The two upright columns of a benchtop machine are hollow aluminium extrusions, sawn off at the top, with cables inside. Each needs its open end closed against dust and dropped screws; 600 are needed a year.

1. The column is 36 x 75 mm outside with 2 mm corner radii. Its walls are 5 mm thick.
2. The bore is 26 x 65 mm with 1 mm corner radii. It is left as extruded and may be up to 0.4 mm undersize.
3. Two grooves, 3 mm wide and 1.5 mm deep, run up one outer face and are open at the top; cover them too.
4. Inside the bore, a bolt head reaches to 4 mm below the column's end.
5. It must locate itself, show no fastener and bear a hand leaning on it with 100 N.
6. Operators touch it, so it has no sharp edges, and it should match the anodised column.

A lid with a spigot does all of this in one piece. I mill it from 6061 plate in two set-ups, tumble it to take off the edges, and anodise it like the column.

The lid is 1.5 mm thick and repeats the column's 36 x 75 mm outline and 2 mm corners, so it sits flush all round and closes the grooves. A leaning hand presses it onto the 5 mm walls.

The spigot is 25.4 x 64.4 mm. That leaves 0.3 mm a side in a nominal bore and still enters one that is 0.4 mm under. Its 1.5 mm corners clear the bore's 1 mm radii. It goes 3 mm deep, 1 mm short of the bolt head.

With that play it can't be a press fit, so it is bedded in silicone, which also seals the gap and needs no screw.

The model, in FreeCAD:

```python
"""Column cap."""

import FreeCAD as App
import Part
from FreeCAD import Vector

COLUMN_W = 36
COLUMN_D = 75
COLUMN_WALL = 5


def prism(low, high, w, h, radius):
    """A block centred on the Z axis, from low to high, with rounded upright edges."""
    block = Part.makeBox(w, h, high - low, Vector(-w / 2, -h / 2, low))
    upright = [e for e in block.Edges if e.BoundBox.XLength < 0.01 and e.BoundBox.YLength < 0.01]
    return block.makeFillet(radius, upright)


plug = prism(-3, 0, COLUMN_W - 2 * COLUMN_WALL - 0.6, COLUMN_D - 2 * COLUMN_WALL - 0.6, 1.5)
plate = prism(0, 1.5, COLUMN_W, COLUMN_D, 2)
cap = plug.fuse(plate).removeSplitter()

result = cap
Part.show(result)
```
